Where an 8 mm encoder lead leaves a servo motor's cover, a rubber grommet seals it, and this part presses the grommet down. The cover has a flat boss of about 23 x 15 mm with the lead upright in its middle; from there, M2.5 threads lie at (-8, -4.2) and (8, 4.2), 4 mm deep in holes that go down 5.1 mm, for socket screws 8 mm long. The grommet is 11.5 mm across and 6 mm long when free, sits 3 mm deep in the boss, and must be squeezed by 1 mm for splash protection; 1,000 are needed a year.

The squeeze decides the depth. A 6 mm grommet less 1 mm needs 5 mm of room; the boss gives 3, so the block has a seat 11.5 mm across and 2 deep. When the block meets the boss, the squeeze is right without any feel for torque.

- It is moulded in glass-filled PBT, 24 x 16 x 5 mm, and so overlaps the boss by about half a millimetre all round.
- Above the seat the hole narrows to 9 mm. That holds the grommet down and leaves the lead 0.5 mm all round.
- The screw heads sit 1.6 mm deep, on 3.4 mm of plastic. The 8 mm screws then reach 4.6 mm down, through the whole thread.
- The two corners without screws would be solid lumps and sink as they cool. Blind holes from below core them out and leave a 1.6 mm skin.
- The outer sides lean by 1° for the mould.

The part in FreeCAD (millimetres):

```python
"""Lead block. Squeezes the gland round the encoder lead."""

import math

import FreeCAD as App
import Part
from FreeCAD import Vector

EDGE = 0.3
CLEARANCE = {2.5: 2.9, 3: 3.4, 4: 4.5}
DRAFT, MOULD_R = 1, 0.5  # MOULD_R: in a moulding's inside corners
OUTLET_R = 1
BLOCK_W, BLOCK_L, BLOCK_H, BLOCK_HOLE = 24, 16, 5, 9
BLOCK_SCREWS = ((-8, -4.2), (8, 4.2))
BLOCK_SCREW_D = 2.5
BLOCK_SINK_D = 5
BLOCK_SINK = 1.6
GLAND_D = 11.5
GLAND_IN_BLOCK = 2


def rounded_rectangle(w, l, r, z):
    x, y = w / 2, l / 2
    up = Vector(0, 0, 1)
    return Part.Wire([
        Part.makeLine(Vector(-x + r, -y, z), Vector(x - r, -y, z)),
        Part.makeCircle(r, Vector(x - r, -y + r, z), up, 270, 360),
        Part.makeLine(Vector(x, -y + r, z), Vector(x, y - r, z)),
        Part.makeCircle(r, Vector(x - r, y - r, z), up, 0, 90),
        Part.makeLine(Vector(x - r, y, z), Vector(-x + r, y, z)),
        Part.makeCircle(r, Vector(-x + r, y - r, z), up, 90, 180),
        Part.makeLine(Vector(-x, y - r, z), Vector(-x, -y + r, z)),
        Part.makeCircle(r, Vector(-x + r, -y + r, z), up, 180, 270),
    ])


def half_section(outside):
    """The face that is revolved about z: what lies between a side and the axis."""
    section = [*outside, (0, outside[-1][1]), (0, outside[0][1])]
    points = [Vector(d / 2, 0, z) for d, z in section]
    return Part.Face(Part.makePolygon(points + points[:1]))


def revolved(outside):
    return half_section(outside).revolve(Vector(0, 0, 0), Vector(0, 0, 1), 360)


def circles(shape, radius, z):
    return [
        e for e in shape.Edges
        if isinstance(e.Curve, Part.Circle)
        and abs(e.Curve.Radius - radius) < 0.001
        and abs(e.Curve.Center.z - z) < 0.001
    ]


floor = BLOCK_H - BLOCK_SINK
inset = BLOCK_H * math.tan(math.radians(DRAFT))
block = Part.makeLoft([
    rounded_rectangle(BLOCK_W, BLOCK_L, OUTLET_R, 0),
    rounded_rectangle(BLOCK_W - 2 * inset, BLOCK_L - 2 * inset, OUTLET_R - inset, BLOCK_H),
], True, True)
block = block.makeFillet(EDGE, [e for e in block.Edges if e.CenterOfMass.z > BLOCK_H - 0.01])

block = block.cut(revolved([(GLAND_D + 0.1, 0), (GLAND_D, GLAND_IN_BLOCK), (BLOCK_HOLE, GLAND_IN_BLOCK), (BLOCK_HOLE + 0.2, BLOCK_H)]))
block = block.makeFillet(MOULD_R, circles(block, GLAND_D / 2, GLAND_IN_BLOCK))

screw = revolved([(CLEARANCE[BLOCK_SCREW_D] + 0.1, 0), (CLEARANCE[BLOCK_SCREW_D], floor), (BLOCK_SINK_D, floor), (BLOCK_SINK_D + 0.1, BLOCK_H)])
for x, y in BLOCK_SCREWS:
    block = block.cut(screw.translated(Vector(x, y, 0)))
for x, y in BLOCK_SCREWS:
    block = block.cut(Part.makeCone(BLOCK_SINK_D / 2 - 0.3, BLOCK_SINK_D / 2 - 0.4, floor, Vector(x, -y, 0)))
block = block.makeFillet(MOULD_R, circles(block, BLOCK_SINK_D / 2 - 0.4, floor))

result = block
Part.show(result)
```
